- The most heavily loaded intermediate wheel of a steering servo: 360 N mm when the servo stalls, 475 rpm at full speed.
- Driving pinion: hardened steel, 10 teeth, module 0.3, 20 degrees, profile shift +0.55, tip 3.85 mm, at 6.77 mm. Ratio 3.3.
- Sits on a hardened gear shaft with a ridged seat, 4.525 mm across and 4.0 mm long, and comes on from above against a 5.2 mm shoulder.
- Heights from the output gear's upper face: the seat starts at 0.6 mm. The output gear can lift by 0.2 mm; other wheels turn from 4.9 mm up.
- Sideways, the case leaves a round hollow of 11.3 mm. From 4.15 mm up, the foot of another gear shaft, 3.0 mm across, turns beside the wheel, 7.07 mm from axis to axis.
- Greased, in a closed case. Yearly need: 3,000.

At stall the tooth force is 360 / (4.95 cos 20°) = 77 N. On small teeth that rules out free-cutting brass, so I use phosphor bronze bar, drawn hard, which also runs well against hardened steel. It is turned and hobbed.

The ratio gives 33 teeth. A profile shift of +0.7 fills the centre distance and thickens the tooth roots. The tip is 10.85 mm, 0.22 mm clear of the hollow all round and 0.14 mm clear of the other shaft's foot, which is the closest place. The face uses the whole 4.0 mm of the seat, because width lowers the stress. I estimate 205 MPa at the root against a yield of 550, and 940 MPa on the flank against 980, so the flank has almost no reserve and must be tested.

The 4.5 mm bore is 0.025 mm under the seat, whose ridges bite in. A 0.2 mm chamfer on the underside leads it on. The upper face has a ring recess 0.3 mm deep.

CAD program (CadQuery, mm):

```python
"""Wheel 4, the wheel of the brief.

Origin: on its axis, at its underside, 0.6 mm above the output gear's upper face.
The heights in the table of wheels (z) count from the servo's underside and aren't used here.
"""

import math
import cadquery as cq

# Gears: module, teeth, shift, tip
PRESSURE_ANGLE, BACKLASH = 20, 0.01  # backlash: off each gear's tooth thickness
WHEEL_1 = (0.3, 32, -0.2, 10.05)
WHEEL_2 = (0.3, 33, 0.35, 10.65)
WHEEL_3 = (0.3, 31, 0.3, 10.05)
WHEEL_4 = (0.3, 33, 0.7, 10.85)


def involute(angle):
    return math.tan(angle) - angle


def polar(radius, degrees):
    return radius * math.cos(math.radians(degrees)), radius * math.sin(math.radians(degrees))


# Wheels: gear, z, face, bore, recess
WHEELS = {
    1: (WHEEL_1, 21.1, 1.5, 5.5, None),
    2: (WHEEL_2, 23.4, 1.6, 3.5, (4.6, 8.4)),
    3: (WHEEL_3, 21.1, 2.0, 3.5, (4.4, 7.8)),
    4: (WHEEL_4, 16.8, 4.0, 4.5, (5.7, 8.8)),  # at stall 77 N: 205 MPa at the root and 940 MPa on the flank
}
RECESS_DEPTH = 0.3
WHEEL_LEAD_IN = 0.2


def tooth_outline(gear):
    """Involute teeth, one of them on +X."""
    module, teeth, shift, tip_diameter = gear
    angle, pitch = math.radians(PRESSURE_ANGLE), module * teeth / 2
    base, root, tip = pitch * math.cos(angle), pitch + (shift - 1.25) * module, tip_diameter / 2
    thickness = module * (math.pi / 2 + 2 * shift * math.tan(angle)) - BACKLASH

    def half(radius):
        return math.degrees(thickness / (2 * pitch) + involute(angle) - involute(math.acos(min(base / radius, 1))))

    radii, step = [root + (tip - root) * k / 5 for k in range(6)], 360 / teeth
    outline = cq.Workplane("XY").moveTo(*polar(root, -half(root)))
    for tooth in range(teeth):
        turn = tooth * step
        outline = (
            outline.spline([polar(r, turn - half(r)) for r in radii[1:]], includeCurrent=True)
            .threePointArc(polar(tip, turn), polar(tip, turn + half(tip)))
            .spline([polar(r, turn + half(r)) for r in reversed(radii[:-1])], includeCurrent=True)
            .threePointArc(polar(root, turn + step / 2), polar(root, turn + step - half(root)))
        )
    return outline.close()


k = 4

gear, _, face, bore, recess = WHEELS[k]
part = tooth_outline(gear).extrude(face).faces(">Z").workplane().hole(bore)
part = (
    part.faces("<Z" if recess else ">Z")
    .edges("%CIRCLE")
    .edges(cq.selectors.RadiusNthSelector(0))
    .chamfer(WHEEL_LEAD_IN)
)
if recess:
    hub, rim = recess
    groove = (
        cq.Workplane("XZ")
        .polyline(
            [
                (hub / 2, face),
                (rim / 2, face),
                (rim / 2 - RECESS_DEPTH, face - RECESS_DEPTH),
                (hub / 2 + RECESS_DEPTH, face - RECESS_DEPTH),
            ]
        )
        .close()
        .revolve(360, (0, 0, 0), (0, 1, 0))
    )
    part = part.cut(groove)

result = part
```
